In a small outrunner motor, a ring behind the magnets closes their magnetic circuit and holds them against spin. Heights are from the motor's mounting face.
- Twelve magnets of alternating polarity, 0.03 g each, bonded inside: outer faces on a 12.16 mm circle, 1.95 mm wide, from 2.7 to 4.9.
- Rotor cap: aluminium spigot of 12.24 mm from 4.3 to 5.6, ending at a shoulder. Below 4.9 it is notched into twelve teeth, which stand between the magnets. The ring is carried by this spigot alone.
- Fixed leads pass underneath, their tops at 1.3. Keep at least 0.8 mm off them.
- Torque 3.6 mN·m peak; speed up to 104,400 rpm on a full cell without a propeller.
- Damp indoor air. Mass at this radius slows the motor's response, so keep it down.
- 8,000 a year.

Each magnet's flux runs round through the ring wall, half each way, so the ring must be low-carbon steel; aluminium would carry it no better than air. 11SMnPb30 does that and cuts cleanly from tube.

The wall is 0.5 mm. I estimate 1.7 T in it, still to be measured; a thinner wall would save mass but push the steel into saturation. At 104,400 rpm the ring's own mass gives a hoop stress of 7,850 x 69² = 37 MPa and the magnets add about 24, which is small.

One plain bore of 12.2 mm serves both neighbours: it is 0.04 mm tight on the spigot and leaves 0.02 mm for glue behind each magnet. The ring runs from 2.4 to 5.6, covering the magnets by 0.3 mm below and the whole spigot above, and clears the leads by 1.1 mm. It is bored and turned in one chucking for balance. The edges have 0.1 mm chamfers, and blackening slows rust.

The part in FreeCAD (millimetres):

```python
"""Flux ring."""

import FreeCAD as App
import Part
from FreeCAD import Vector

BELL_D, RING_BORE, RING_Z, RING_TOP = 13.2, 12.2, 2.4, 5.6


def ring(outside, inside, height, z=0):
    base = Vector(0, 0, z)
    return Part.makeCylinder(outside / 2, height, base).cut(
        Part.makeCylinder(inside / 2, height, base)
    )


def make_flux_ring():
    part = ring(BELL_D, RING_BORE, RING_TOP - RING_Z, RING_Z).Solids[0]
    circles = [e for e in part.Edges if isinstance(e.Curve, Part.Circle)]
    return part.makeChamfer(0.1, circles)


result = make_flux_ring()
Part.show(result)
```
